A 6.6 kg drone lands on four springy metal strips, and each strip's end needs a soft shoe, 600 shoes a year. The strip is 3 mm thick and, measured level, 35 mm wide, with slightly rounded, painted edges. Its last 20 mm is flat and meets the ground at 72°; its end is cut level, but its side edges slant outward by 26°. At rest a shoe carries 16 N, in a hard landing about 70 N while it slides outward, on concrete, gravel or grass and in full sun.

The shoe has the same section all along, so it can be cut from extruded edge trim; no mould is needed. EPDM stands sun and ozone.

The section is a U with a closed, round nose. Its slot is 3 mm wide and 6 mm deep, and the walls are 2 mm, so it pushes over the strip's end and is then glued. At the tip 3 mm of rubber lies between the metal's lower corner and the ground, more than at the sides, because the strip stands at 72° and wears the tip first.

The round nose, 7 mm across, rolls and slides as the strip spreads, where a square edge would catch.

Each length is 38 mm. Over the 6 mm of grip the strip's slanting edges shift sideways by 2.9 mm, so its 35 mm need 37.9 mm of shoe. The metal's corners are then just covered when the drone lands askew.

CAD program (CadQuery, mm):

```python
"""Foot."""

import cadquery as cq

LEG_T = 3
LEG_W = 35
FOOT_WALL, FOOT_GRIP = 2, 6
FOOT_L = LEG_W + 3


def foot_outline():
    """Rubber edge trim, pushed over the end of the strip."""
    r = LEG_T / 2 + FOOT_WALL
    return (
        cq.Workplane("XY")
        .moveTo(-FOOT_GRIP, -r)
        .lineTo(0, -r)
        .threePointArc((r, 0), (0, r))
        .lineTo(-FOOT_GRIP, r)
        .lineTo(-FOOT_GRIP, LEG_T / 2)
        .lineTo(0, LEG_T / 2)
        .lineTo(0, -LEG_T / 2)
        .lineTo(-FOOT_GRIP, -LEG_T / 2)
        .close()
    )


foot = foot_outline().extrude(FOOT_L / 2, both=True)

result = foot
```
